Design the closing member of a small tritium valve. It is fixed for life to the lower end of the stem and shuts on a metal seat. Heights are from the stem's end face with the valve shut, down negative.

The stem's face is 14 mm across, with a central hole 6 mm in diameter and 7 mm deep. The seat is a 90 degree cone in softer 316L. It narrows from 9 mm at -4.5 to 8 mm at -5.0, where a plain 8 mm throat begins.

The closing force is 1.25 kN, repeated for 10,000 strokes with a lift of 2.4 mm. The stem's guides let the tip stray by about 0.1 mm sideways. Helium leakage must stay below 1e-9 mbar l/s. No polymer is allowed, and no pocket may trap gas. We build 300 valves a year.

Because the stem can stray by 0.1 mm, I make the closing face a sphere, which still touches the cone all round when it leans. A sphere meets a 90 degree cone on a circle of √2 times its radius. The cone's edges at 8 and 9 mm therefore allow radii from 5.7 to 6.3 mm. I take 6 mm, which touches at 8.5 mm, mid-cone. The load is 1250/26.7 = 47 N/mm.

The body is turned from 316L, faced with cobalt alloy and ground, so the seat conforms and the tip keeps its shape. The nose is cut flat at 6 mm diameter, well inside the contact circle.

A 5.98 mm shank, 6 mm long, centres the tip in the stem's hole. An electron-beam weld all round the 12 mm edge holds it and shuts the hole off from the gas.

The model, in FreeCAD:

```python
"""Tip."""

import math

import FreeCAD as App
import Part
from FreeCAD import Vector

EDGE = 0.3  # broken edges
SEAT_Z = 25
SEAT_W = 0.5
THROAT_D = 8
TIP_R, TIP_NOSE_D, TIP_SHANK_D, TIP_SHANK_L, TIP_PLAY = 6, 6, 6, 6, 0.02  # faced with cobalt alloy; its shank centres it in the stem
STEM_Z = 29.5
TIP_CENTRE = SEAT_Z - SEAT_W - THROAT_D / 2 + TIP_R * math.sqrt(2) - STEM_Z
TIP_NOSE = TIP_CENTRE - math.sqrt(TIP_R**2 - (TIP_NOSE_D / 2) ** 2)

shank_r = (TIP_SHANK_D - TIP_PLAY) / 2
TIP_SHANK = [
    Vector(TIP_R, 0, 0),
    Vector(shank_r, 0, 0),
    Vector(shank_r, 0, TIP_SHANK_L - EDGE),
    Vector(shank_r - EDGE, 0, TIP_SHANK_L),
]

# half section in the XZ plane
nose = Vector(TIP_NOSE_D / 2, 0, TIP_NOSE)
rim = Vector(TIP_R, 0, TIP_CENTRE)
half_angle = math.acos(TIP_NOSE_D / 2 / TIP_R) / 2
middle = Vector(TIP_R * math.cos(half_angle), 0, TIP_CENTRE - TIP_R * math.sin(half_angle))

arc = Part.Arc(nose, middle, rim).toShape()
lines = Part.makePolygon([rim, *TIP_SHANK, Vector(0, 0, TIP_SHANK_L), Vector(0, 0, TIP_NOSE), nose])
profile = Part.Face(Part.Wire([arc, *lines.Edges]))
tip = profile.revolve(Vector(0, 0, 0), Vector(0, 0, 1), 360)

result = tip
Part.show(result)
```
